A pool cleaning robot is too heavy under water to climb walls, and needs lift high up under its shell, in two places.
- Each piece gives at least 4 N of net lift in water.
- It hangs under two screw bosses 40 mm apart. Datum: the midpoint between them, on the level where crossed ribs round the bosses end. The piece rises against these ribs.
- The bosses are 8 mm in diameter at the ribs and 7.6 mm at their tips, 17 mm below. Each takes a 3.5 mm screw with a washer 12 mm in diameter and 1 mm thick.
- Free room: 55 mm each way along the line of the bosses, 28 mm outward, 65 mm toward the pump and 70 mm down.
- It must not soak up water over the years.
- 40,000 a year.

Lift is volume, so I fill most of the room with a block of 100 × 80 × 66 mm. Less its holes that is about 0.50 litres. In closed-cell foam of 40 kg/m³ it lifts 0.50 × 0.96 × 9.81 = 4.7 N. A hollow moulding would lift as much until it leaked.

The block is sawn from bar and drilled in a jig, so it needs no mould. The two holes lie 15 mm off its middle, because there is more room toward the pump than outward.

Each hole is 7.5 mm, a push fit on the boss. From below it is opened to 16 mm, so that screw and washer reach the boss tip. The rim of the washer bears on the cone that the drill leaves, and about 17 mm of foam stays between washer and ribs.

CAD program (build123d, mm):

```python
"""Trim float, the way up that it hangs.

The origin is the middle of the block. The brief's datum is at (0, 15, 33); y points outward, away from the pump.
"""

import math
from functools import cache
from build123d import *

TRIM_SIZE = (100, 80, 66)
TRIM_CORNER = 6
TRIM_BOSSES = [(20, 15), (-20, 15)]
TRIM_HOLE, TRIM_BORE, TRIM_BORE_DEPTH = 7.5, 16, 47.7  # the washer bears on the cone that the drill leaves


def turned(points, arc=360):
    """An outline (radius, z) revolved about z."""
    return Solid.revolve(Face(Wire.make_polygon([(r, 0, z) for r, z in points])), arc, Axis.Z)


@cache
def make_trim_float():
    length, width, height = TRIM_SIZE
    r, shoulder = TRIM_BORE / 2, TRIM_BORE_DEPTH - height / 2
    with BuildPart() as trim:  # closed-cell foam of 40 kg a cubic metre; two leave the robot 3 N heavy under water
        with BuildSketch():
            RectangleRounded(length, width, TRIM_CORNER)
            with Locations(*TRIM_BOSSES):
                Circle(TRIM_HOLE / 2, mode=Mode.SUBTRACT)
        extrude(amount=height / 2, both=True)
        with Locations(*TRIM_BOSSES):
            add(turned([(0, -height), (r, -height), (r, shoulder), (0, shoulder + r / math.tan(math.radians(59)))]), mode=Mode.SUBTRACT)
    return trim.part


result = make_trim_float()
```
